This gear passes a motor's torque to the hollow input of a robot's swing reducer, while a fixed cable sleeve of 65 mm outside diameter runs up through its middle. Heights count from the input's top face, which has an 84 mm bore, a 111 mm outside and eight M6 threads on a 99 mm circle. The pinion has 25 teeth of module 2.5, stands 140 mm from the axis and is toothed from 4 to 28 mm up. Two ball bearings, 80 x 100 x 10, carry the gear at 26 to 36 mm below and 30 to 40 mm above. It transmits 100 N m at peak and turns at up to 870 rpm in grease; 300 are made a year.

The centre distance fixes the teeth: 2 x 140 / 2.5 - 25 = 87. The rim is 20 mm wide and lies 2 mm inside the pinion's teeth at each end. Peak tooth force is 100 / 0.109 = 920 N, a light load for module 2.5. The long running life asks for hard flanks, hence 16MnCr5, hobbed and case-hardened.

The rim is 222.5 mm across, but the journals are only 80. Cut from bar, a 6 kg gear would start at 23 kg, so the blank is forged.

Rim, pilot and both journals are one piece, so the teeth run true to the bearings. Journals and pilot are ground after hardening. The 70 mm bore clears the sleeve by 2.5 mm all round.

Eight M6 screws clamp the gear to the input. The upper bearing sits over their heads, so these are sunk 8 mm deep; on the surface they would foul its outer ring.

CAD program (FreeCAD, mm):

```python
"""Centre gear, its axis on z; the input's top face, from which the brief counts heights, lies at z = 286."""

import math
import FreeCAD as App
import Part
from FreeCAD import Vector


def polar(radius, angle, z=0):
    return Vector(radius * math.cos(math.radians(angle)), radius * math.sin(math.radians(angle)), z)


def circle(diameter, count, first=0):
    return [polar(diameter / 2, first + 360 * k / count) for k in range(count)]


def tip_d(module, teeth):
    return module * (teeth + 2)


LEAD = 0.5
PRESSURE_ANGLE = 20
SPUR_BACKLASH = 0.05  # of the module, off each gear's teeth: room for the quench and the fixed centres, as the flanks are not ground
K6 = 0.01
PILOT_PLAY = 0.05
CLEARANCE = {3: 3.4, 4: 4.5, 5: 5.5, 6: 6.6, 8: 9, 10: 11, 12: 13.5, 16: 17.5}
COUNTERBORE = {4: 8, 5: 10, 6: 11, 8: 14, 10: 17, 12: 20, 16: 26}

MODULE, TEETH = 2.5, 87
START, RIM_START, RIM_END, END = 250, 292, 312, 326
BOLT_SIZE, BOLT_SEAT, BOLT_FACE = 6, 304, 286
BOLT_SPOTS = circle(99, 8)


def steps(start, runs, side=1, sharp=0):
    """(radius, z) along a stepped outside (side 1) or bore (-1), with a lead-in on each outer corner but those of diameter sharp."""
    points, free = [], 0 if side > 0 else 1000
    for (before, z0), (d, z1), (after, _) in zip([(free, start), *runs], runs, [*runs[1:], (free, 0)]):
        first, last = (min(LEAD, max(side * (d - other) / (2 if abs(d - other) <= 2 * LEAD else 4), 0)) * (d not in (0, sharp)) for other in (before, after))
        points += [(d / 2 - side * first, z0), (d / 2, z0 + first), (d / 2, z1 - last), (d / 2 - side * last, z1)]
    return list(dict.fromkeys(points))


def turned(outside, bore, sharp=0):
    outline = steps(START, outside, 1, sharp) + steps(START, bore, -1)[::-1]
    points = [Vector(r, 0, z) for r, z in outline]
    face = Part.Face(Part.makePolygon(points + points[:1]))
    return face.revolve(Vector(0, 0, 0), Vector(0, 0, 1), 360)


def flank(module, teeth, backlash):
    """(radius, half the tooth's angle) at the root, middle and tip of the involute."""
    pitch = module * teeth / 2
    base, root, tip = pitch * math.cos(math.radians(PRESSURE_ANGLE)), pitch - 1.25 * module, pitch + module
    involute = lambda r: math.tan(math.acos(base / r)) - math.acos(base / r)
    half = lambda r: math.degrees((math.pi / 2 - backlash) / teeth + involute(pitch) - involute(r))
    return [(r, half(r)) for r in (root, (root + tip) / 2, tip)]


def spur_gear():
    """Blank and teeth; a tooth lies on +x."""
    outer = tip_d(MODULE, TEETH)
    curve = flank(MODULE, TEETH, SPUR_BACKLASH)
    root, at_root = curve[0]
    edges, pitch = [], 360 / TEETH
    for k in range(TEETH):
        up, down = ([polar(r, k * pitch + side * half, RIM_START) for r, half in curve] for side in (-1, 1))
        edges += [
            Part.Arc(*up).toShape(),
            Part.Arc(up[2], polar(outer / 2, k * pitch, RIM_START), down[2]).toShape(),
            Part.Arc(*down[::-1]).toShape(),
            Part.LineSegment(down[0], polar(root, (k + 1) * pitch - at_root, RIM_START)).toShape(),
        ]
    width = RIM_END - RIM_START
    rim = Part.Face(Part.Wire(edges)).extrude(Vector(0, 0, width))
    rim = rim.cut(Part.makeCylinder(root - MODULE, width, Vector(0, 0, RIM_START)))

    web = 2 * root - MODULE / 5
    blank = turned(
        [(80 + K6, 260), (84 - PILOT_PLAY, 286), (111, RIM_START), (web, RIM_END), (86, 316), (80 + K6, END)],
        [(70, END)],
        sharp=web,
    )
    return blank.fuse(rim).removeSplitter()


gear = spur_gear()

tools = []
for spot in BOLT_SPOTS:
    tools.append(Part.makeCylinder(COUNTERBORE[BOLT_SIZE] / 2, RIM_END - BOLT_SEAT, spot + Vector(0, 0, BOLT_SEAT)))
    tools.append(Part.makeCylinder(CLEARANCE[BOLT_SIZE] / 2, BOLT_SEAT - BOLT_FACE, spot + Vector(0, 0, BOLT_FACE)))

result = gear.cut(tools)
Part.show(result)
```
